In the head of a glass-lifting cart, a welded bracket holds a swinging frame between a lower plate and a roof 217 mm above it. This part closes the bracket's front and ties the two together. It lies against the front edges of two 6 mm side plates, 64 mm apart over their outer faces, which lean forward by 17°. At the lower plate those edges stand 131 mm behind the swing axis. Between the side plates, a back plate and a web, fitted before this part, close the lower 152 mm of the bracket to a box behind it. A 28 mm wide slot for a link runs along the middle of the roof, from its rear edge to 58 mm behind the swing axis, and so passes over this part's top edge. A round gearbox of 100 mm radius about that axis fills the space up to 65 mm above the lower plate. A 200 kg pane held 385 mm to the side bends the bracket sideways. All neighbours are structural steel. 200 a year.

The sideways pane gives 200 × 9.81 × 0.385 = 755 N m, and it bends this plate in its own plane, where a flat plate is strong. At 76 × 8 mm the section modulus is 7.7 cm³, so even alone it would see 98 MPa. S355 leaves room for the higher stress at the weld along its foot.

The 76 mm width passes each side plate by 6 mm, which gives a ledge for a fillet weld. More than 8 mm of thickness would eat into the gap to the gearbox, which is under 3 mm where the leaning plate comes closest.

It is a plain laser-cut rectangle, 224.5 mm long, with square edges. Leaning by 17°, its front corner touches the lower plate and its rear corner the roof. The opposite corners stand 2.3 mm off. The upper wedge opens forward and takes weld without any bevel being cut, but only over 24 mm on each side of the roof's slot, which must stay free for the link. The lower wedge opens into the closed box, where no torch reaches, so the foot needs a fillet along its front. With a throat of 5 mm, that weld alone would see 157 MPa from the sideways pane, under half of the 355 MPa at which S355 yields. The corners have a 2 mm radius.

CAD program (build123d, mm):

```python
"""Upright, drawn flat: X across, Y up its slope from where the line of its rear face meets the lower plate, Z forward from its rear face."""

import math
from build123d import *

PLATE_T = 6
ARM_Y = 26
YOKE_IN = 60
YOKE_T = 10
UPRIGHT_LEAN = 17
UPRIGHT_T = 8
FACED = 1
JAW_GAP = 3
SWING_BUSH = (44, 12)
SLEWS = {  # worm slewing gearboxes: radius, height, bolt circle, the wheel's radius and face, the worm's diameter, height and half length
    "swing": (100, 74, 130, 78, 33, 36, 32, 84), "roll": (78, 66, 100, 56, 25, 30, 28, 66)}
(SWING_H, SWING_PCD), (ROLL_H, ROLL_PCD) = SLEWS["swing"][1:3], SLEWS["roll"][1:3]
ARM_WIDE = 2 * (ARM_Y + PLATE_T)


def sin(angle):
    return math.sin(math.radians(angle))


def cos(angle):
    return math.cos(math.radians(angle))


def tan(angle):
    return math.tan(math.radians(angle))


def polar(radius, angle, centre=(0, 0)):
    return centre[0] + radius * cos(angle), centre[1] + radius * sin(angle)


def heading(a, b):
    return math.degrees(math.atan2(b[1] - a[1], b[0] - a[0]))


YOKE_OUT = YOKE_IN + YOKE_T - FACED
STEP_SEAT, ROOF_UNDER = -YOKE_OUT - SWING_H, YOKE_IN + SWING_BUSH[1] + JAW_GAP
STEP_TOP = STEP_SEAT + FACED
HEAD_HALF = ARM_WIDE / 2 + 6


def belt(*corners):
    """An outline drawn anticlockwise round points (x, y) and circles (x, y, r); a negative r is a hollow."""
    wheels = [(c[0], c[1], c[2] if len(c) > 2 else 0) for c in corners]
    runs = []
    for a, b in zip(wheels, wheels[1:] + wheels[:1]):
        out = heading(a, b) - 90 - math.degrees(math.asin((b[2] - a[2]) / math.dist(a[:2], b[:2])))
        runs.append((polar(a[2], out, a), polar(b[2], out, b), out))
    with BuildSketch() as outline:
        with BuildLine():
            for wheel, before, after in zip(wheels, runs[-1:] + runs, runs):
                turn = (after[2] - before[2]) % 360 if wheel[2] > 0 else -((before[2] - after[2]) % 360)
                if wheel[2]:
                    ThreePointArc(before[1], polar(wheel[2], before[2] + turn / 2, wheel), after[0])
                Line(after[0], after[1])
        make_face()
    return outline.sketch


def panel(x0, x1, y0, y1, r=3):
    return belt((x0 + r, y0 + r, r), (x1 - r, y0 + r, r), (x1 - r, y1 - r, r), (x0 + r, y1 - r, r))


with BuildPart() as upright:
    extrude(panel(-HEAD_HALF, HEAD_HALF, UPRIGHT_T * tan(UPRIGHT_LEAN), (ROOF_UNDER - STEP_TOP) / cos(UPRIGHT_LEAN), 2), UPRIGHT_T)

result = upright.part
```
